- Seals the lid of an electronics box that may be dipped in a lake.
- Datum: centre of the box's 210 x 138 mm rim.
- It lies in a groove 2.7 deep, between lines 1.6 and 7.4 in from the rim's edge. The corners are cut at 45°, by 15.6 on the outer line and 12.2 on the inner.
- The groove bends inward round screws at (±44, ±62) and (±98, 0), its outer line passing 3.4 from their axes.
- A flat lid stops on the rim. Ten M3 screws hold it, each good for about 200 N.
- The lid comes off now and then for service.
- 0 to 35 °C. 12 a year.

Ten small screws in a plastic box call for a soft seal, so I choose closed-cell foam over solid rubber. It is laser-cut from sheet in one ring, with no joint to leak and no cutting die to pay for at 12 a year.

The sheet is 4 mm thick. The lid stops on the rim, so the groove's 2.7 mm depth sets the squeeze at 1.3 mm, about a third, however hard the screws are turned.

The ring is 5.2 mm wide in a 5.8 mm groove. The 0.3 mm on each side lets it drop in without stretching and gives it a little room to spread. It follows every bend of the groove, so all the screws stay outside the seal. At an assumed 0.1 MPa over about 665 mm of length it pushes back with 5.2 x 665 x 0.1 = 346 N, or 35 N a screw.

The model, in build123d:

```python
"""Logger gasket, at its free height. Its underside, z = 0, lies on the groove's floor, 2.7 below the rim."""

import math
from build123d import *

BOX_W = 210
BOX_RIM = 9
BOX_CORNER = 7
LOGGER_BOX_L = 138
SIDE_SCREW_PITCH, SCREW_LAND = 88, 1.8  # besides its corner screws, the lid has two on each long side and one on each end
GASKET_T = 4
SIDES = (1, -1)  # the box's +x and -x ends


def corners(pitch, x=0):
    """Four holes on a rectangle."""
    return [(x + a * pitch[0] / 2, b * pitch[1] / 2) for a in (-1, 1) for b in (-1, 1)]


SIDE_SCREWS = corners((SIDE_SCREW_PITCH, LOGGER_BOX_L - 2 * BOX_CORNER)) + [(hand * (BOX_W / 2 - BOX_CORNER), 0) for hand in SIDES]  # of the logger's lid


def box_plan(length, inset, corner, z, sides=()):
    """An outline inside a box's walls that passes the corner screws, and those along its sides."""
    with BuildSketch(Plane.XY.offset(z)) as sketch:
        Rectangle(BOX_W - 2 * inset, length - 2 * inset)
        chamfer(sketch.vertices(), corner)
        for x, y in sides:
            outward = math.copysign(90, y) if y else 90 - math.copysign(90, x)
            with Locations(Location((x, y), outward - 45) * Pos(-inset - SCREW_LAND, -inset - SCREW_LAND)):
                RectangleRounded(3 * BOX_RIM, 3 * BOX_RIM, inset + SCREW_LAND, align=Align.MIN, mode=Mode.SUBTRACT)
        lines = sketch.edges().filter_by(GeomType.LINE)
        fillet([v for v in sketch.vertices() if sum(v in line.vertices() for line in lines) == 2], 3)
    return sketch.sketch


length = LOGGER_BOX_L
sides = SIDE_SCREWS

with BuildPart() as part:
    extrude(box_plan(length, 1.9, 15.4, 0, sides) - box_plan(length, 7.1, 12.4, 0, sides), amount=GASKET_T)

result = part.part
```
